Under one corner of a driverless carrier hangs a safety laser scanner that must see along both faces of the body. This panel closes the side from a fork pocket to that corner, passes behind the scanner and meets the end panel. Measure x from the pocket's wall, y outward from the side face and heights down from the frame tube that the panel hangs under. The scanner's axis is at x 779, y 17, its case 110 mm square with corners rounded to 30 mm; the end panel's outer face is at x 762 and begins at y -136. A light bar needs M5 threads at x 217 and 543, 94 mm down, and a 16 mm cable grommet at x 530, 64 mm down. The scanner's M12 plugs need a 30 mm grommet somewhere behind it. The ground is 186 mm down; 40 mm must stay free. 50 a year, for a damp hall.

A square corner would run into the scanner, so the panel turns away by 45° at x 632 and runs 184 mm on the slant to the end panel. Its slanting face then passes 116 mm from the scanner's axis, which leaves about 50 mm to the case for plugs and fingers.

I cut it from 6 mm S235 and bend it once, with an inside radius of 8 mm. One bent piece saves a seam at the corner. In 6 mm the light bar's M5 screws get six turns, so no nuts are needed behind the panel. The cable hole of 16 mm sits above the bar's end nearer the bend, and the 30 mm hole for the plugs is in the middle of the slant, high up, where it's farthest from splashes. The panel is 140 mm high, which keeps 46 mm free over the ground. It's welded into the frame and painted with it, against the damp.

The model, in build123d:

```python
"""Scanner skirt."""

from functools import cache
from build123d import *

GROUND = 46  # room under the skirt
POCKET_X = 800
POCKET_W = 260
POCKET_H = 140
TUBE_W = 80
TUBE_R = 16
END_OUT = 1750  # outer face of the end members
END_IN = END_OUT - TUBE_W
SKIRT_T, SKIRT_R = 6, 8
SKIRT_X = END_IN + TUBE_R + SKIRT_T
SKIRT_X0 = POCKET_X + POCKET_W / 2
SKIRT_BEVEL = 130  # leaves the scanner its view
WIRE_HOLE = 16
PLUG_HOLE = 30
SCANNER_WIRE_Z = 155
LAMP_Z = 92
LAMP_SCREWS = 326
LAMP_X = 1310
LAMP_WIRE = (-150, 30)  # the cable elbow, from the bar's middle
X, Y, Z = Vector(1, 0, 0), Vector(0, 1, 0), Vector(0, 0, 1)


def spot(at, z=Z, x=None):
    """A place whose z axis points along z."""
    return Location(Plane(at, x_dir=x or (Y if abs(Vector(z).X) > 0.5 else X), z_dir=z))


SKIRT_SHORT_L = SKIRT_X - SKIRT_BEVEL - SKIRT_X0


def folded(path, thickness, radius, plane=Plane.XY):
    """The section of bent sheet that lies to the left of path, with that inside radius."""
    points = [Vector(p) for p in path]
    left = [Z.cross((b - a).normalized()) for a, b in zip(points, points[1:])]
    other = [p + (a + b) * thickness / (1 + a.dot(b)) for p, a, b in zip(points, left[:1] + left, left + left[-1:])]
    with BuildSketch(plane) as section:
        with BuildLine():
            Polyline(*points, *other[::-1], close=True)
        make_face()
        for p, q, a, b in zip(points[1:], other[1:], left, left[1:]):
            inside, outside = (q, p) if a.cross(b).Z > 0 else (p, q)
            fillet(section.vertices().sort_by_distance(inside)[0], radius)
            fillet(section.vertices().sort_by_distance(outside)[0], radius + thickness)
    return section.sketch


def bores(places, d, depth):
    """Holes that go in along -z of each place."""
    return [place * Solid.make_cylinder(d / 2, depth, Plane.XY.offset(-depth)) for place in places]


def lamp_holes(x):
    """Screws and cable way of a light bar whose middle lies at x in a skirt."""
    z = LAMP_Z - GROUND - POCKET_H / 2
    return [(5, [(x - LAMP_SCREWS / 2, z), (x + LAMP_SCREWS / 2, z)]), (WIRE_HOLE, [(x + LAMP_WIRE[0], z + LAMP_WIRE[1])])]


@cache
def make_scanner_skirt():
    """Its outer face lies on y = 0, and it turns away behind the scanner at x = 0, which is 632 from the pocket's wall. z = 0 is at half its height, 70 under the frame tube."""
    with BuildPart() as skirt:
        extrude(folded([(SKIRT_BEVEL, -SKIRT_BEVEL), (0, 0), (-SKIRT_SHORT_L, 0)], SKIRT_T, SKIRT_R), amount=POCKET_H / 2, both=True)
        for d, points in lamp_holes(SKIRT_X - SKIRT_BEVEL - LAMP_X):
            add(bores([spot((-x, 0, z), Y) for x, z in points], d, SKIRT_T), mode=Mode.SUBTRACT)
        add(bores([spot((SKIRT_BEVEL / 2, -SKIRT_BEVEL / 2, SCANNER_WIRE_Z - GROUND - POCKET_H / 2), X + Y, Z)], PLUG_HOLE, SKIRT_T), mode=Mode.SUBTRACT)
    return skirt.part


result = make_scanner_skirt()
```
